The rear underside of a parcel drone is open, and air tumbles behind the carton that hangs there. A fairing has to close it. Axes: x from the middle, y to the rear, z from the floor.

Above, it tucks just inside the top cover's rear edge: (y 420, z 188) in the middle, (380, 208) at x = ±180, (314, 240) at x = ±382. A 25 mm cross tube runs inside at y 290, z 222. The carton is 320 mm wide; its underside is carried at z 105, and it swings back as far as y 155. Battery holders fill the space outside x = ±205 up to y = 185, with their bottoms at z 107.

The drone lands on tussocks up to 50 mm high. Brackets will be glued inside. Light rain and strong sun; 50 a year and hardly any tooling budget.

The air behind the carton is calmed only if the fairing reaches below it. In the middle the lip therefore comes down to z = 62, under the carton's 105 and still 12 mm above the tallest tussock. It ends at y = 205, 50 mm behind the carton's swing. Toward the sides the skin rises to z = 200, so that it is deep only behind the carton and passes high over the ground elsewhere. It stays under the carton's 105 only within about x = ±100, though: at the carton's edges, x = ±160, the lip is already at about z = 158, so air can still tumble behind the outer 60 mm on each side. The section at x = ±180 must therefore come down as well, from its upper edge to a lip at about z = 100. There it still clears the tussocks and passes behind the battery holders, but brackets glued in that area must reach further down.

The upper edge follows the cover's rear edge about 3.6 mm inside it, so water drips off outside.

For 50 large, thin shells a year I choose vacuum-formed ASA with a 1.2 mm wall: one cheap mould, and a plastic that stands sunlight. The skin is laid out to draw rearward and 40° down without an undercut. There are no holes, since everything inside is glued, and the sheet only needs trimming.

The part in build123d (millimetres):

```python
"""Tail. The solid is built in the coordinates of its forming plane, whose z is the draw; turned by -130 degrees about x, it lies in the drone's axes."""

import functools
import math
from build123d import *

SHELL_WALL = 1.2
COVER_ROWS = {  # y and z at each distance from the middle, from the front seam backward
    0: ((-373, 381), (-363, 394), (-338, 403), (-285, 406), (-200, 401), (-110, 392), (-30, 383), (55, 371), (150, 347), (215, 316), (290, 272), (360, 228), (420, 188)),
    40: ((-368, 375), (-358, 388), (-333, 398), (-282, 402), (-200, 398), (-110, 390), (-30, 382), (55, 370), (150, 346), (215, 315), (290, 271), (358, 228), (417, 190)),
    100: ((-349, 355), (-339, 368), (-315, 378), (-270, 383), (-200, 384), (-110, 381), (-30, 375), (55, 366), (150, 343), (215, 312), (290, 268), (352, 230), (405, 197)),
    180: ((-321, 320), (-312, 332), (-292, 343), (-255, 351), (-195, 360), (-112, 366), (-30, 363), (55, 357), (150, 340), (215, 307), (288, 263), (340, 232), (380, 208)),
    240: ((-302, 291), (-294, 302), (-277, 311), (-245, 317), (-190, 322), (-110, 330), (-25, 340), (60, 341), (155, 333), (218, 298), (280, 260), (324, 237), (357, 218)),
    300: ((-287, 265), (-279, 274), (-264, 281), (-235, 285), (-185, 289), (-105, 300), (-20, 331), (60, 337), (155, 327), (218, 287), (272, 256), (308, 243), (335, 228)),
    320: ((-283, 258), (-276, 266), (-262, 272), (-232, 276), (-183, 279), (-105, 288), (-20, 319), (60, 328), (153, 315), (216, 276), (270, 253), (304, 243), (328, 231)),
    350: ((-278, 249), (-271, 255), (-258, 259), (-228, 261), (-180, 263), (-105, 268), (-20, 285), (60, 290), (150, 282), (212, 260), (266, 248), (299, 243), (321, 235)),
    366: ((-275, 245), (-269, 249), (-256, 252), (-226, 253), (-180, 254), (-105, 256), (-20, 264), (60, 267), (150, 263), (212, 251), (264, 246), (296, 243), (317, 238)),
    382: ((-273, 241), (-267, 244), (-254, 245), (-224, 245), (-180, 245), (-105, 245), (-20, 245), (60, 245), (150, 245), (212, 245), (262, 244), (294, 243), (314, 240))}
NOSE_ROWS = {
    0: ((-370, 379), (-356, 350), (-339, 319), (-316, 279), (-307, 265), (-298, 252), (-282, 229), (-262, 204), (-232, 173), (-198, 151)),
    40: ((-365, 373), (-352, 345), (-335, 315), (-312, 279), (-306, 265), (-300, 251), (-284, 229), (-262, 204), (-232, 174), (-199, 152)),
    100: ((-346, 353), (-333, 327), (-318, 302), (-301, 274), (-303, 261), (-306, 247), (-290, 226), (-264, 203), (-235, 179), (-205, 162)),
    180: ((-318, 318), (-308, 301), (-298, 285), (-290, 269), (-298, 255), (-306, 241), (-295, 222), (-271, 206), (-246, 195), (-221, 188)),
    240: ((-299, 289), (-293, 282), (-288, 274), (-285, 264), (-293, 251), (-300, 236), (-292, 218), (-272, 206), (-252, 200), (-232, 197)),
    300: ((-284, 263), (-284, 259), (-284, 255), (-286, 250), (-290, 242), (-292, 230), (-286, 216), (-272, 206), (-256, 200), (-240, 197)),
    350: ((-275, 247), (-276, 244), (-277, 241), (-279, 237), (-281, 232), (-282, 224), (-278, 213), (-269, 205), (-258, 200), (-246, 197)),
    382: ((-270, 239), (-271, 237), (-272, 235), (-273, 232), (-274, 228), (-275, 221), (-272, 212), (-266, 205), (-258, 201), (-249, 198))}
TAIL_ROWS = {  # from the rear seam down to the lip
    0: ((417, 186), (395, 160), (360, 128), (315, 98), (262, 75), (205, 62)),
    40: ((414, 188), (393, 163), (359, 132), (315, 103), (262, 81), (205, 68)),
    100: ((402, 195), (383, 175), (353, 151), (313, 128), (262, 111), (208, 102)),
    180: ((377, 206), (363, 195), (342, 185), (310, 177), (268, 173), (222, 172)),
    240: ((354, 216), (346, 207), (333, 199), (309, 194), (279, 192), (247, 192)),
    300: ((332, 226), (329, 216), (321, 206), (305, 199), (285, 197), (262, 197)),
    382: ((312, 237), (313, 228), (311, 215), (303, 204), (290, 200), (272, 200))}
SHELLS = {"cover": (COVER_ROWS, -8), "nose": (NOSE_ROWS, 114), "tail": (TAIL_ROWS, -130)}  # rows, and the tilt of the forming plane about x
SIDES = (-1, 1)
Z = Vector(0, 0, 1)


def shell_plane(name):
    return Plane.XY.rotated((SHELLS[name][1], 0, 0))


def faired(knots, values, spots):
    """Values at the spots, on a smooth curve through the knots that never overshoots them."""
    steps = [b - a for a, b in zip(knots, knots[1:])]
    rates = [(b - a) / h for a, b, h in zip(values, values[1:], steps)]
    slopes = [rates[0], *(2 * p * q / (p + q) if p * q > 0 else 0 for p, q in zip(rates, rates[1:])), rates[-1]]
    out = []
    for s in spots:
        k = max(i for i in range(len(steps)) if knots[i] <= s or i == 0)
        t, h = (s - knots[k]) / steps[k], steps[k]
        out.append((1 + 2 * t) * (1 - t) ** 2 * values[k] + t * (1 - t) ** 2 * h * slopes[k] + t * t * (3 - 2 * t) * values[k + 1] + t * t * (t - 1) * h * slopes[k + 1])
    return out


SKIN_STATIONS, SKIN_POINTS = 65, 37
SKIN_SPOTS = [t - math.sin(2 * math.pi * t) / 8 for t in (j / (SKIN_POINTS - 1) for j in range(SKIN_POINTS))]  # closer toward the rims


@functools.cache
def skin_net(name, depth=0):
    """A shell's sections at even steps across x, depth under its outer face, in the coordinates of its forming plane."""
    if depth:
        net, near = skin_net(name), lambda items, k: (items[max(k - 1, 0)], items[min(k + 1, len(items) - 1)])
        normal = lambda i, j: (near(net, i)[1][j] - near(net, i)[0][j]).cross(near(net[i], j)[1] - near(net[i], j)[0]).normalized()
        return [[p - Z * depth / abs(normal(i, j).Z) for j, p in enumerate(row)] for i, row in enumerate(net)]
    rows, plane = SHELLS[name][0], shell_plane(name)
    knots = sorted({side * x for x in rows for side in SIDES})
    xs = [knots[0] + (knots[-1] - knots[0]) * i / (SKIN_STATIONS - 1) for i in range(SKIN_STATIONS)]
    lines = [[faired(knots, [rows[abs(x)][j][k] for x in knots], xs) for k in (0, 1)] for j in range(len(rows[0]))]
    curves = [Edge.make_spline([plane.to_local_coords(Vector(x, y[i], z[i])) for y, z in lines]) for i, x in enumerate(xs)]
    return [[curve.position_at(s) for s in SKIN_SPOTS] for curve in curves]


def between(outer, inner):
    """The sections that two nets enclose."""
    return [Face(Wire([Edge.make_spline(a, parameters=SKIN_SPOTS), Edge.make_line(a[-1], b[-1]), Edge.make_spline(b, parameters=SKIN_SPOTS), Edge.make_line(b[0], a[0])])) for a, b in zip(outer, inner)]


def run_on(net, count=3):
    """The net with more sections straight on at both ends, so that the loft is fair up to the trim lines."""
    more = lambda last, before: [[p + (p - q) * k for p, q in zip(last, before)] for k in range(1, count + 1)]
    return more(net[0], net[1])[::-1] + net + more(net[-1], net[-2])


@functools.cache
def skin(name):
    half = max(SHELLS[name][0])
    with BuildPart() as shell:
        loft(between(run_on(skin_net(name)), run_on(skin_net(name, SHELL_WALL))))
        split(bisect_by=Plane.YZ.offset(half), keep=Keep.BOTTOM)
        split(bisect_by=Plane.YZ.offset(-half))
    return shell.part


with BuildPart() as tail:
    add(skin("tail"))

result = tail.part
```
